Seat padding for a backless stool, used from any side by people up to 100 kg.

Datum is the underside of a round plywood board, 338 mm across and 12 mm thick, which the padding is glued to. The finished seat should be 340 to 420 mm across. A cloth cover 1.5 mm thick goes over everything and is fixed to the board's underside. Its top panel meets the side band all round, 28 mm above the datum, and runs 10 mm down inside it as seam allowance.

Below the board hangs a release hoop, 304 mm across over its rod, its top 50 mm under the datum. The hand lifts it by 22 mm. The seat tips 8 degrees about a point 25 mm above the datum, and nothing may touch the hoop. We would like the board's edge hidden from the side. Quantity: 50,000 a year.

Polyurethane foamed in a mould gives the whole shape in one piece, with no cutting or gluing of layers.

The foam is 379 mm across, which makes a 382 mm seat with its cloth. It is 38.5 mm thick over the middle of the board, with a slightly crowned top and a well-rounded shoulder, so no edge presses the thighs from any side.

A soft lip hangs 18 mm below the board and hides its edge. The lip is about 15 mm wide at the bottom and starts at 173 mm radius, outside the hoop. With its cloth it stays 15 mm from the hoop at full tilt, and 11 mm when the hoop is lifted.

The recess for the board widens slightly downwards, so the board slides in. From 18 mm above the datum upwards the side steps in by 1.5 mm. That makes room for the seam allowance, and the seam doesn't bulge.

CAD program (CadQuery, mm):

```python
"""Cushion. z = 0 is the lower edge of the foam's lip, 18 mm below the underside of the board."""

from math import atan2, cos, radians, tan
import cadquery as cq

DRAFT = 1.5
SEAT_R = 191
SEAT_H = 70
SHOULDER_H = 58
SHOULDER_EDGE = 20
SEAT_EDGE = 15
CROWN_FLAT_R, CROWN_ARC = 70, 1000
CLOTH = 1.5
SEAM_H = 46
HEM = 10
RECESS, LIP_R = 18, 173  # the board lies up inside a soft lip of foam, so that at full tilt 25 mm stay free over the release ring
BOARD_R = 169
BOARD_T = 12


def lean(height, angle=DRAFT):
    return height * tan(radians(angle))


def section(*corners):
    """A sketch for the XZ plane from corners (r, z) or (r, z, fillet radius)."""
    points = [c[:2] for c in corners]
    sketch = cq.Sketch().polygon(points + points[:1])
    for r, z, *radius in corners:
        if radius:
            corner = cq.selectors.NearestToPointSelector((r, z, 0))
            sketch = sketch.reset().vertices(corner).fillet(radius[0])
    return sketch.reset()


def turned(*corners):
    return cq.Workplane("XZ").placeSketch(section(*corners)).revolve(360, (0, 0, 0), (0, 1, 0))


def band_side(inset):
    """Corners of the band, from under the foam's lip up to the seam allowance."""
    return [(SEAT_R - 1.5 - inset, inset - CLOTH, SEAT_EDGE - inset), (SEAT_R - inset, SEAM_H - HEM)]


def crown_side():
    """Corners of the foam's crown, one cloth thickness inside the top of the cover."""
    cover_r = SEAT_R - CLOTH
    r = cover_r - CLOTH
    slope = atan2(SEAT_H - SHOULDER_H, cover_r - CROWN_FLAT_R)
    shoulder_z = SHOULDER_H + CLOTH * tan(slope) - CLOTH / cos(slope)
    flat_r = CROWN_FLAT_R - CLOTH * tan(slope / 2)
    return [
        (r, SEAM_H - HEM),
        (r, shoulder_z, SHOULDER_EDGE - CLOTH),
        (flat_r, SEAT_H - CLOTH, CROWN_ARC - CLOTH),
        (0, SEAT_H - CLOTH),
    ]


result = turned(
    (0, RECESS + BOARD_T),
    (BOARD_R, RECESS + BOARD_T),
    (BOARD_R + lean(BOARD_T), RECESS),
    (LIP_R, 0, 2),
    *band_side(CLOTH),
    *crown_side(),
)
```
